Design the housing of a dot display for a toy robot's front. It holds the window, light grid and LED board, and goes into the hood from below as one unit.

Datum: centre of the display, at its outer face; depths run rearward, in mm.

- Hood opening: 97.7 wide, top 23.3 above centre, corners R9.3. The hood's front wall ends at depth 2.6. Behind it, the hood's side walls stand 50.7 to each side. Hood ribs stand at depth 18, beyond 46 to each side.
- Hood bosses, facing down: 36 to each side, 23.2 up, depth 21.9, for 2.2 mm screws.
- Window: 87 x 37 x 1, corners R5, flush in front.
- Light grid: front 78.6 x 35.3, with a larger shoulder at depth 2.15.
- LED board: 92.6 x 41.6, front face at depth 7.7, holes at ±43.5 and ±11.5.

Children push on the window. Yearly need: 5,000.

All the contents load from the rear except the window, so the shape is a frame 97.4 x 46.4 mm and 17.9 mm deep, open behind, with 1.8 mm ABS walls and a 2 mm front. The window lies in a pocket 1 mm deep. Its glued edge is 4 mm wide at the ends but only 0.7 mm at top and bottom, which is the price of a tall dot field.

Four bosses take the LED board, which keeps the grid in place behind the front. Two short ribs on each side end just behind the hood's front wall, and the hood's own ribs close in from behind, so a push does not rest on the screws. The top lugs have forked slots, open to the rear. They form along the mould's pull, where round holes would need a slide.

CAD program (CadQuery, mm):

```python
"""Bezel. y runs up and z forward; the centre of the display's outer face lies at y = 54.7, z = 21.9."""

import math
import cadquery as cq

SIDES = (1, -1)
DRAFT = 0.6
THIN = 1.8  # inner mouldings
GAP = 0.15  # a side, between two pieces that nest
PLAY = 0.3  # a side, where a chain of pieces or a cut edge sets the gap
PILOT_D = 1.8
PILOT_DEPTH = 5.7
CLEAR_D = 2.5
BOSS_D = 4.8
HOOD_R = 23
HANG = 77.9  # level of the hood's bosses that carry the display
BEZEL_SCREWS = [(side * 36, 0) for side in SIDES]
FACE_U, FACE_W = 21.9, 54.7
BEZEL_W, BEZEL_H, BEZEL_R, BEZEL_BACK = 97.4, 46.4, 9.2, 4
WINDOW_W, WINDOW_H, WINDOW_R, WINDOW_T = 87, 37, 5, 1
GRID_W, GRID_H, GRID_R, MATRIX_U = 78.6, 35.3, 2, 14.2
MATRIX_SCREWS = [(side * 43.5, FACE_W + up * 11.5) for side in SIDES for up in SIDES]


def slope(angle):
    return math.tan(math.radians(angle))


def block(x0, x1, y0, y1, wide, narrow, r=0, draft=DRAFT):
    """A drafted block that has these sizes at z = wide and narrows toward z = narrow."""
    sections = []
    for z, less in ((wide, 0), (narrow, slope(draft) * abs(narrow - wide))):
        section = cq.Sketch().rect(abs(x1 - x0) - 2 * less, abs(y1 - y0) - 2 * less)
        if r:
            section = section.vertices().fillet(r - less).reset()
        sections.append(section.moved(cq.Location(cq.Vector((x0 + x1) / 2, (y0 + y1) / 2, z))))
    return cq.Workplane("XY").placeSketch(*sections).loft(ruled=True)


def boss(x, y, root, tip, d=BOSS_D, draft=DRAFT):
    """A round post of diameter d at its tip, which widens toward its root."""
    way = math.copysign(1, tip - root)
    height = abs(tip - root)
    post = cq.Solid.makeCone(
        d / 2 + slope(draft) * height, d / 2, height, cq.Vector(x, y, root), cq.Vector(0, 0, way)
    )
    return cq.Workplane(obj=post)


def pilot(x, y, mouth, way, depth=PILOT_DEPTH, d=PILOT_D):
    """The hole for a thread-forming screw, with its lead-in."""
    lead_in = cq.Solid.makeCone(
        d / 2 + 0.35, d / 2 - 0.15, 0.5, cq.Vector(x, y, mouth - way * 0.1), cq.Vector(0, 0, way)
    )
    return cq.Workplane(obj=lead_in).union(boss(x, y, mouth, mouth + way * depth, d - slope(DRAFT) * depth))


def face_block(width, height, wide, narrow, r, draft=DRAFT):
    return block(-width / 2, width / 2, FACE_W - height / 2, FACE_W + height / 2, wide, narrow, r, draft)


inside = FACE_U - 2
body = (
    face_block(BEZEL_W, BEZEL_H, BEZEL_BACK, FACE_U, BEZEL_R)
    .faces(">Z")
    .edges()
    .fillet(1.2)
    .cut(face_block(BEZEL_W - 2 * THIN, BEZEL_H - 2 * THIN, BEZEL_BACK, inside, BEZEL_R - THIN))
)
for x, w in MATRIX_SCREWS:
    wall = math.copysign(BEZEL_W / 2 - 1, x)
    body = body.union(boss(x, w, inside + 0.3, MATRIX_U))
    body = body.union(block(x, wall, w - 1.8, w + 1.8, inside + 0.3, MATRIX_U))
for x, w in MATRIX_SCREWS:
    body = body.cut(pilot(x, w, MATRIX_U, 1))
for w in (FACE_W - 6, FACE_W + 6):  # ribs that end behind the hood's rim keep the display in
    for side in SIDES:
        body = body.union(
            block(side * (BEZEL_W / 2 - 1), side * (BEZEL_W / 2 + 1.8), w - 0.8, w + 0.8, BEZEL_BACK, HOOD_R - 4)
        )
body = body.cut(
    face_block(WINDOW_W + 2 * PLAY, WINDOW_H + 2 * PLAY, FACE_U, FACE_U - WINDOW_T, WINDOW_R + PLAY, 0)
)
body = body.cut(face_block(GRID_W + 2 * GAP, GRID_H + 2 * GAP, inside, FACE_U, GRID_R, 0))
for x, u in BEZEL_SCREWS:  # forked lugs for the hood's bosses
    lean = slope(DRAFT) * (BEZEL_BACK - u)
    body = body.union(block(x - 3.3, x + 3.3, HANG - THIN - lean, HANG + lean, BEZEL_BACK, u - 3))
    fork = (
        cq.Workplane("XZ", origin=(0, HANG + 1, 0))
        .center(x, u - 2)
        .slot2D(4 + CLEAR_D, CLEAR_D, 90)
        .extrude(THIN + 2)
    )
    body = body.cut(fork)

result = body
```
